This is the rotor shaft of a small motor that runs at up to 4,300 rpm and stalls at 10 mN m. Distances are from the pinion end, in mm.

- Pinion: plastic, 0 to 3.1, with a blind D bore of 1.95, its flat 0.7 from the axis. Its teeth push sideways with 4 N at 1.8.
- Front bush: bore 2.03, from 3.6 to 6.6.
- Spacer: bore 1.98, from 7.0 to 9.8.
- Laminated core: bore 2.08, from 10.4 to 16.4. It comes on from the pinion end and must neither turn nor creep.
- Commutator hub: bore 2.01, from 16.4 to 24.0.
- Plastic baffle: bore 1.95, from 24.0 to 24.7.
- Rear bush: bore 2.03, from 25.1 to 27.6. The motor's cap ends at 28.5.

The hub, the baffle and the rear bush come on from the other end. 300,000 a year.

The bushes settle the diameter: 2.00 mm gives 0.03 mm of running play in both. Strength isn't critical, since 4 N at about 3.3 mm from the front bush's middle makes only 17 MPa. Wear is, so the shaft is 420 stainless, hardened and ground. It starts as wire, cut and pointed in a header, which wastes little metal.

It is 29 mm long and stands 0.5 mm out of the cap. A flat, 3.3 mm long and 0.7 mm from the axis, drives the pinion and stops short of the front bush.

The core's bore is larger than the plain shaft, so it slides freely until it meets a straight knurl, 2.16 mm over its ground crests. These bite 0.08 mm on the diameter. A 0.3 mm cone at the knurl's pinion end starts the press.

The rear end is domed with a 0.8 mm radius and the front has a 0.3 mm chamfer, so both ends lead their parts on.

The model, in build123d:

```python
"""Shaft. Ground all over: a flat for the pinion, a knurl with a lead-in cone for the core, and a domed rear end.

The model stands with its pinion end at z = 0. The _Z constants count from the motor's front face, 5.2 mm from that end.
The knurl is drawn as a plain band over its crests; its grooves are left out.
"""

from build123d import *

LEAD_IN = 0.3
MOTOR_PINION_Z, MOTOR_PINION_W, MOTOR_PINION_FLOOR = -2.1, 4, 0.9
SHAFT_D, SHAFT_LENGTH, SHAFT_DOME_R = 2, 29, 0.8
SHAFT_Z = MOTOR_PINION_Z - MOTOR_PINION_W + MOTOR_PINION_FLOOR
SHAFT_FLAT, SHAFT_FLAT_LENGTH = 1.7, 3.3  # drives the pinion
SHAFT_KNURL_D = 2.16  # over the ground crests of the straight knurl under the core
SHEET_T = 0.5
SHEETS = 12
CORE_Z = 5.2
CORE_H = SHEET_T * SHEETS


def turned(*corners):
    """A half section in the XZ plane, from (radius, z) corners, to revolve about z."""
    with BuildSketch(mode=Mode.PRIVATE) as section:
        Polygon(*corners, align=None)
    return Plane.XZ * section.sketch


r, knurl_r, knurl_z = SHAFT_D / 2, SHAFT_KNURL_D / 2, CORE_Z - SHAFT_Z
with BuildPart() as shaft:
    Cylinder(r, SHAFT_LENGTH, align=(Align.CENTER, Align.CENTER, Align.MIN))
    chamfer(shaft.edges().sort_by(Axis.Z)[0], LEAD_IN)
    fillet(shaft.edges().sort_by(Axis.Z)[-1], SHAFT_DOME_R)
    revolve(turned((0, knurl_z - LEAD_IN), (r, knurl_z - LEAD_IN), (knurl_r, knurl_z), (knurl_r, knurl_z + CORE_H), (0, knurl_z + CORE_H)), Axis.Z)
    with Locations((SHAFT_FLAT - r, 0, 0)):
        Box(SHAFT_D, SHAFT_D, SHAFT_FLAT_LENGTH, align=(Align.MIN, Align.CENTER, Align.MIN), mode=Mode.SUBTRACT)

result = shaft.part
```
